Three of these stand out from the left frame rail of a small passenger vehicle and hold its plastic side fairing. Two of them also carry the boarding sill.

Datum: the rail's outer face, at the height of the fairing's screw. The rail offers a flat from 25 to 1 mm below that height. The fairing's inner face is 127 mm out, upright and parallel to the rail. An M6 screw comes through it, square to the face, and needs a thread. On the foremost outrigger the screw is driven home against the outrigger first, and its head is a peg that enters a hole in the fairing. The flat inside the fairing reaches only 10 mm above the screw's axis.

Sill ribs, 3 mm thick, butt against the outrigger's upright face at 28, 44, 71 and 98 mm from the rail. That face lies 27 mm behind the screw on the front outrigger; the rear one is met on its opposite face. A foot puts 636 N down at each of the two outer ribs.

The wheels throw spray up under the fairing. 60 a year.

The sill's load sets the section: 636 × (0.071 + 0.098) = 107 N m at the rail. A leg of 6.35 mm S235 standing on edge, 24 mm high at its root, has 610 mm³ and sees 176 MPa against 235. Laid flat, the same strip would yield.

The root's 24 mm fills the rail's flat between its corner radii, where it can be welded. From there the leg narrows and rises to 20 mm, centred on the screw, because the fairing's flat ends 10 mm above it.

Laser cutting and one fold make the whole part. The end turns forward into a tab against the fairing, with an inside radius of 8 mm. The screw sits 27 mm from the leg's back, clear of the bend. The M6 thread is cut straight into the plate: 6.35 mm gives six turns, so no nut is needed behind a closed panel. The tab's free corners are rounded 3 mm. Against the spray the outrigger is painted together with the frame, after welding, with the thread kept free of paint.

CAD program (build123d, mm):

```python
"""Left outrigger."""

import functools
import math
from build123d import *

UP = (0, 0, 1)
LEFT = (1, 0, 0)
SHEET = 3.04
HEAVY = 6.35
HEAVY_BEND = 8
WALL = 3
FLANK_X = 379
FLOOR_Z = 220
SILL_SCREW_Z = 212
TUBE = 30
TUBE_R = 3
FRAME_TOP = FLOOR_Z - WALL - SHEET - 0.02
FRAME_BOTTOM = FRAME_TOP - TUBE
RAIL_X = 234
RAIL_OUT = RAIL_X + TUBE / 2
OUTRIGGER, OUTRIGGER_TAB = FLANK_X - WALL - RAIL_OUT, (27, 20)  # reach; the tab's hole from the leg's back, and its width


def at(point, z_dir=UP, x_dir=None):
    return Plane(origin=tuple(point), z_dir=tuple(z_dir), x_dir=x_dir).location


def strip(corners, radii, thickness):
    """The section of a bent sheet that lies to the left of a line with rounded corners."""
    with BuildLine() as line:
        FilletPolyline(corners, radius=radii)
    ways = [(Vector(b) - Vector(a)).normalized() for a, b in zip(corners, corners[1:])]
    lefts = [Vector(-w.Y, w.X) for w in ways]
    far = [Vector(c) + (a + b) * (thickness / (1 + a.dot(b))) for c, a, b in zip(corners, lefts[:1] + lefts, lefts + lefts[-1:])]
    with BuildLine() as other:
        FilletPolyline(far, radius=[r - math.copysign(thickness, a.cross(b).Z) for r, a, b in zip(radii, ways, ways[1:])])
        Line(corners[0], far[0])
        Line(corners[-1], far[-1])
    return Face(Wire([*line.edges(), *other.edges()]))


@functools.cache
def make_left_outrigger():
    """Seen from the front, from the rail out to the fairing; its tab is tapped M6 at the height y = 0."""
    hole, width = OUTRIGGER_TAB
    low, high = FRAME_BOTTOM + TUBE_R - SILL_SCREW_Z, FRAME_TOP - TUBE_R - SILL_SCREW_Z
    with BuildPart() as outrigger:
        extrude(Plane.XZ * strip([(0, 0), (OUTRIGGER, 0), (OUTRIGGER, hole + width / 2)], [HEAVY_BEND + HEAVY], HEAVY), amount=TUBE, both=True)
        with BuildSketch():
            Polygon((0, low), (OUTRIGGER - 40, -width / 2), (OUTRIGGER + 1, -width / 2), (OUTRIGGER + 1, width / 2), (OUTRIGGER - 40, width / 2), (0, high), align=None)
        extrude(amount=2 * hole, mode=Mode.INTERSECT)
        fillet(outrigger.edges().filter_by(Axis.X).group_by(Axis.Z)[-1], 3)
        with Locations(at((OUTRIGGER, 0, hole), LEFT)):
            Cylinder(3, 3 * HEAVY, mode=Mode.SUBTRACT)
    return outrigger.part


result = make_left_outrigger()
```
